A drinking fountain's refrigerator gives its heat to cooling water. This part carries the refrigerant while it condenses. The datum is the axis of the water coil, at the middle of its lowest turn where it starts (angle 0°).

- The water coil is 9.525 mm copper tube on a 38 mm radius. It rises anticlockwise at 10 mm a turn for 13.25 turns, and the water flows upward.
- Hot gas arrives at the top, at 135° and height 133.75 mm, in a 4.76 mm tube.
- Liquid leaves into a drier with an upward socket, 6.45 mm bore and 10 mm deep. Its mouth is at x = -32, y = -29.9, height -25 mm.
- This part is slid in from below, and both coils are then dipped in solder.
- Duty: about 1.1 kW at around 13 bar.
- 3,000 a year.

Heat passes best if every turn lies against a turn of the water coil, so this coil copies its 10 mm pitch and fits inside it. The tube is 6.35 × 0.75 mm copper, wound on a 29.9 mm radius. That leaves 0.15 mm to the water coil: enough to slide in, and narrow enough for solder to fill.

There are 13.6 turns, or 2.56 m of tube. Gas enters at the top and liquid leaves at the bottom, against the water's upward flow, so the liquid meets the coldest water last.

The upper end has only 4 mm of straight, because it goes through the water coil first. Its 4.85 mm bore takes the 4.76 mm gas tube. At the bottom the tube runs off the winding and turns down on a 20 mm radius. The last 12.5 mm is straight, which covers the drier's 10 mm socket.

The part in FreeCAD (millimetres):

```python
"""Condenser gas coil. The brief's datum lies at CONDENSER, (155, 30, 420) in this program."""

import math
import FreeCAD as App
import Part
from FreeCAD import Vector

GAS_D = 6.35
WATER_D = 9.525
TUBE_WALL = 0.75
SOCKET = 10
CONDENSER, CONDENSER_TURNS, CONDENSER_PITCH = Vector(155, 30, 420), 13, 10
WATER_R, GAS_PLAY, GAS_LAP = 38, 0.15, 4  # the gas coil slides into the water coil, short end first and turn beside turn; both are dipped in solder
GAS_R = WATER_R - (WATER_D + GAS_D) / 2 - GAS_PLAY
GAS_EXIT = 135  # degrees, after 13 full turns from the water coil's start at 0
GAS_RISE = (CONDENSER_TURNS + GAS_EXIT / 360) * CONDENSER_PITCH
DRIER, DRIER_L = Vector(CONDENSER.x - 32, CONDENSER.y - GAS_R, 325), 70
BEND_R = 20


def z(point, height):
    return Vector(point.x, point.y, height)


def turned(x, y, angle):
    c, s = math.cos(math.radians(angle)), math.sin(math.radians(angle))
    return Vector(x * c - y * s, x * s + y * c, 0)


GAS_START = z(DRIER, DRIER.z + DRIER_L - SOCKET)
GAS_BEND = z(DRIER, CONDENSER.z - CONDENSER_PITCH / 4)
GAS_END = CONDENSER + turned(GAS_R, GAS_LAP, GAS_EXIT) + Vector(0, 0, GAS_RISE)


def winding(before, centre, radius, turns, after):
    """Where a tube runs onto a coil and off it, and the points that are wound between."""
    ends = []
    for point, side in ((before, 1), (after, -1)):
        reach = z(point, 0) - z(centre, 0)
        ends.append(math.degrees(math.atan2(reach.y, reach.x) + side * math.acos(radius / reach.Length)))
    angle = 360 * turns + (ends[1] - ends[0]) % 360
    steps = 12 * turns
    return [
        z(centre, before.z + (after.z - before.z) * k / steps) + turned(radius, 0, ends[0] + angle * k / steps)
        for k in range(steps + 1)
    ]


def spline(points, start, end):
    """Cubic spline through evenly spaced points, with unit tangents start and end."""
    step = (points[1] - points[0]).Length
    poles = [points[0], *points, points[-1]]
    for _ in range(40):  # the error shrinks at least twofold each time
        poles[0] = poles[2] - start * (2 * step)
        poles[-1] = poles[-3] + end * (2 * step)
        for k, point in enumerate(points, 1):
            poles[k] = (point * 6 - poles[k - 1] - poles[k + 1]) * 0.25
    # the curve begins and ends on its outermost poles
    poles[:2] = [points[0], points[0] + start * (step / 3)]
    poles[-2:] = [points[-1] - end * (step / 3), points[-1]]
    knots = [k * step for k in range(len(points))]
    mults = [4] + [1] * (len(points) - 2) + [4]
    curve = Part.BSplineCurve()
    curve.buildFromPolesMultsKnots(poles, mults, knots, False, 3)
    return curve


# centre line: up from the drier, round the coil and straight off it
points = winding(GAS_BEND, CONDENSER, GAS_R, CONDENSER_TURNS, GAS_END)
up = Vector(0, 0, 1)
onto = (points[0] - GAS_BEND).normalize()
off = (GAS_END - points[-1]).normalize()
helix = spline(points, onto, off)
length = helix.length()
cuts = [
    helix.FirstParameter,
    *[helix.parameterAtDistance(length * k / CONDENSER_TURNS, helix.FirstParameter) for k in range(1, CONDENSER_TURNS)],
    helix.LastParameter,
]
coil = [helix.toShape(u0, u1) for u0, u1 in zip(cuts, cuts[1:])]
bend_start = GAS_BEND - up * BEND_R
bend_end = GAS_BEND + onto * BEND_R
bend_middle = bend_start + onto * BEND_R + (up - onto) * (BEND_R / math.sqrt(2))
head = [
    Part.LineSegment(GAS_START, bend_start).toShape(),
    Part.Arc(bend_start, bend_middle, bend_end).toShape(),
    Part.LineSegment(bend_end, points[0]).toShape(),
]
tail = Part.LineSegment(points[-1], GAS_END).toShape()
path = Part.Wire([*head, *coil, tail])


def wall(radius):
    rim = Part.Wire([Part.makeCircle(radius, GAS_START, up)])
    return path.makePipeShell([rim], False, False)


def rim_at(shell, point):
    edge = min(shell.Edges, key=lambda e: (e.CenterOfMass - point).Length)
    return Part.Wire([edge])


# outer and inner wall, closed by a ring at each end
outer, inner = wall(GAS_D / 2), wall(GAS_D / 2 - TUBE_WALL)
rings = [
    Part.makeFace([rim_at(outer, point), rim_at(inner, point)], "Part::FaceMakerBullseye")
    for point in (GAS_START, GAS_END)
]
tube = Part.makeCompound([*outer.Faces, *inner.Faces, *rings])
tube.sewShape()

result = Part.makeSolid(tube.Shells[0])
Part.show(result)
```
